This bracket holds the fixed end of a levelling rod on a robot's turret. The datum is the centre of an upright machined pad, about 75 × 65 mm, on the turret. It has four M8 threads on a rectangle 40 mm wide and 38 high, and two 8 mm dowels on its vertical centre line, 19 mm above and below centre.

The rod's pivot axis is square to the pad, 81 mm to the rear and 114 mm up. The pivot pin has a 25 mm shank and enters from the turret's side; its 54 mm flange rests on the pad's plane from that side and takes three M4 screws on a 40 mm circle. The rod's eye begins 54 mm out from that plane.

Daily load is 0.3 kN along the rod. In a crash it is 6.7 kN, pulling or pushing at 35° above level toward the front. Wet hall; 300 a year.

In the crash the force passes 140 mm from the pad's centre, so the joint must resist 6.7 × 140 = 940 N m of twist. I estimate that the screws' friction holds about 640 and the dowels about 570. Neither does it alone, so the dowels are fitted in reamed holes right through; the joint is still to be tested. The 640 needs screws of class 12.9, tightened to 29 kN each, and bare, dry faces; class 8.8 would hold only about 380 and leave nothing to spare.

The body is 38 mm thick. Screw heads sink 11 mm, which leaves 27 mm under them. Round the pivot a boss grows to 50 mm. It stops 4 mm short of the eye, so the pin is held along its length and overhangs little.

I choose ductile iron, sand-cast, since the curved arm and boss come from one simple mould at this number and the metal bends before it breaks. The whole back is one flat face. It is milled, and pin seat, dowel holes and M4 threads are cut from it in the same set-up, which keeps the pin square to the pad.

CAD program (FreeCAD, mm):

```python
"""Rod bracket. The origin is on the robot's waist axis, level with its mounting face; x points to the front and z up. The pad's centre is at (6, -70, 363), and the bracket stands out from it toward -y."""

import FreeCAD as App
import Part
from FreeCAD import Vector
import math

PITCH = {3: 0.5, 4: 0.7, 5: 0.8, 6: 1, 8: 1.25, 10: 1.5, 12: 1.75, 16: 2}
CLEAR = {3: 3.4, 4: 4.5, 5: 5.5, 6: 6.6, 8: 9, 10: 11, 12: 13.5, 16: 18}
DRAFT = 2  # degrees, on all castings
STOCK = 3  # cast on faces that are machined
LEAD = 0.8  # lead-in chamfer of seats, spigots and shaft ends
POINT = 0.3  # length of a drill's point, in diameters


def near(y):
    return App.Placement(Vector(0, y, 0), App.Rotation(Vector(1, 0, 0), 90))


def polar(r, angle):
    return r * math.cos(math.radians(angle)), r * math.sin(math.radians(angle))


def ring(count, d, start=0):
    return [polar(d / 2, start + 360 * k / count) for k in range(count)]


def corners(dx, dy, x=0, y=0):
    return [(x + i * dx / 2, y + j * dy / 2) for i, j in ((1, 1), (-1, 1), (-1, -1), (1, -1))]


def disc(d, x=0, y=0):
    return [(x, y, d / 2)]


J2_X, J2_Z = 225, 415  # shoulder, from the waist axis and the mounting face
REAR_CRANK = (-300, 62)
DOWEL_D = 8
BRACKET_Y, BRACKET_AT = -70, (6, 363)
BRACKET_SPOTS, BRACKET_DOWELS = corners(40, 38), [(0, 19), (0, -19)]
PIN_D = 25
PIN_BOSS_L = 50
PIN_SPOTS = ring(3, 40, 60)

REAR_PIVOT = (J2_X + REAR_CRANK[0], J2_Z + REAR_CRANK[1])
BRACKET_T = 38
BRACKET_OUTLINE = [(36, 335, 8), (36, 390, 8), -110, (*REAR_PIVOT, 30), 300, (-28, 347, 20)]


def arc(centre, a, b, way):
    """An arc from a to b about the centre, anticlockwise if way > 0."""
    start, end = (math.atan2(p.y - centre.y, p.x - centre.x) for p in (a, b))
    sweep = (end - start) % math.tau if way > 0 else -((start - end) % math.tau)
    middle = centre + Vector(*polar((a - centre).Length, math.degrees(start + sweep / 2)), 0)
    return Part.Arc(a, middle, b).toShape()


def belt(rounds, grow=0.0):
    """The outline that runs anticlockwise round circles (x, y, r). A bare number is the radius of an arc from one to the next, negative if hollow."""
    circles = [(Vector(c[0], c[1], 0), c[2] + grow, after) for c, after in zip(rounds, [*rounds[1:], None]) if isinstance(c, tuple)]
    if len(circles) == 1:
        return Part.Wire(Part.Circle(circles[0][0], Vector(0, 0, 1), circles[0][1]).toShape())
    spans = []
    for (a, ra, after), (b, rb, _) in zip(circles, circles[1:] + circles[:1]):
        apart, heading = (b - a).Length, math.degrees(math.atan2(b.y - a.y, b.x - a.x))
        if isinstance(after, (int, float)):
            radius = after + grow
            to_a, to_b = abs(radius - ra), abs(radius - rb)
            aside = math.degrees(math.acos((to_a**2 + apart**2 - to_b**2) / (2 * to_a * apart)))
            centre = a + Vector(*polar(to_a, heading + math.copysign(aside, radius)), 0)
            start = centre + (a - centre) * (radius / (radius - ra))
            end = centre + (b - centre) * (radius / (radius - rb))
            spans.append((start, end, arc(centre, start, end, radius)))
        else:
            out = Vector(*polar(1, heading + math.degrees(math.asin((ra - rb) / apart)) - 90), 0)
            start, end = a + out * ra, b + out * rb
            spans.append((start, end, Part.LineSegment(start, end).toShape()))
    edges = []
    for (centre, r, _), before, span in zip(circles, spans[-1:] + spans[:-1], spans):
        edges += [arc(centre, before[1], span[0], r), span[2]]
    return Part.Wire(edges)


def slab(plane, rounds, up, edge=0, draft=DRAFT):
    """A cast body on an outline, drafted up from the plane, its outer rim rounded by edge."""
    top = belt(rounds, -up * math.tan(math.radians(draft)))
    top.translate(Vector(0, 0, up))
    solid = Part.makeLoft([belt(rounds), top], True, True)
    if edge:
        solid = solid.makeFillet(edge, [e for e in solid.Edges if abs(e.CenterOfMass.z - up) < 0.01])
    solid.Placement = plane
    return solid


def bore(d, start, end, x, z):
    """A cylinder along -y, from y = start to y = end."""
    return Part.makeCylinder(d / 2, start - end, Vector(x, start, z), Vector(0, -1, 0))


px, pz = REAR_PIVOT
front = BRACKET_Y - BRACKET_T

# Casting
body = slab(near(BRACKET_Y + STOCK), BRACKET_OUTLINE, BRACKET_T + STOCK, edge=4)
boss = slab(near(BRACKET_Y - 20), disc(48, px, pz), PIN_BOSS_L - 20 + STOCK)
casting = body.fuse(boss)
foot = Vector(px, front, pz)
casting = casting.makeFillet(2, [e for e in casting.Edges if (e.CenterOfMass - foot).Length < 0.01])

# Machined faces: the back and the end of the boss
bracket = casting.cut(Part.makeBox(170, 8, 200, Vector(-115, BRACKET_Y, 318)))
bracket = bracket.cut(bore(64, BRACKET_Y - PIN_BOSS_L, BRACKET_Y - PIN_BOSS_L - 8, px, pz))

# Seat of the rod pin
tools = [
    bore(PIN_D, BRACKET_Y + 2 * STOCK, BRACKET_Y - PIN_BOSS_L - 1, px, pz),
    Part.makeCone(PIN_D / 2, PIN_D / 2 + 2 * LEAD, 2 * LEAD, Vector(px, BRACKET_Y - LEAD, pz), Vector(0, 1, 0)),
]

# Threads for the pin's flange
tap_d, tap_depth = 4, 10
core = round(tap_d - PITCH[tap_d] + 0.001, 1)
drilled = BRACKET_Y - tap_depth - 2 * PITCH[tap_d]
for x, z in PIN_SPOTS:
    tools += [
        bore(tap_d, BRACKET_Y + 1.5, BRACKET_Y - tap_depth, px + x, pz + z),
        bore(core, BRACKET_Y, drilled, px + x, pz + z),
        Part.makeCone(core / 2, 0, POINT * core, Vector(px + x, drilled, pz + z), Vector(0, -1, 0)),
    ]

# Counterbored bolt holes
for x, z in BRACKET_SPOTS:
    x, z = BRACKET_AT[0] + x, BRACKET_AT[1] + z
    tools += [
        bore(CLEAR[8], BRACKET_Y + 1.5, front - 1.5, x, z),
        bore(14, front + 11, front - 1.5, x, z),
    ]

# Dowel holes
for x, z in BRACKET_DOWELS:
    tools.append(bore(DOWEL_D, BRACKET_Y + 1.5, front - 0.5, BRACKET_AT[0] + x, BRACKET_AT[1] + z))

result = bracket.cut(tools)
Part.show(result)
```
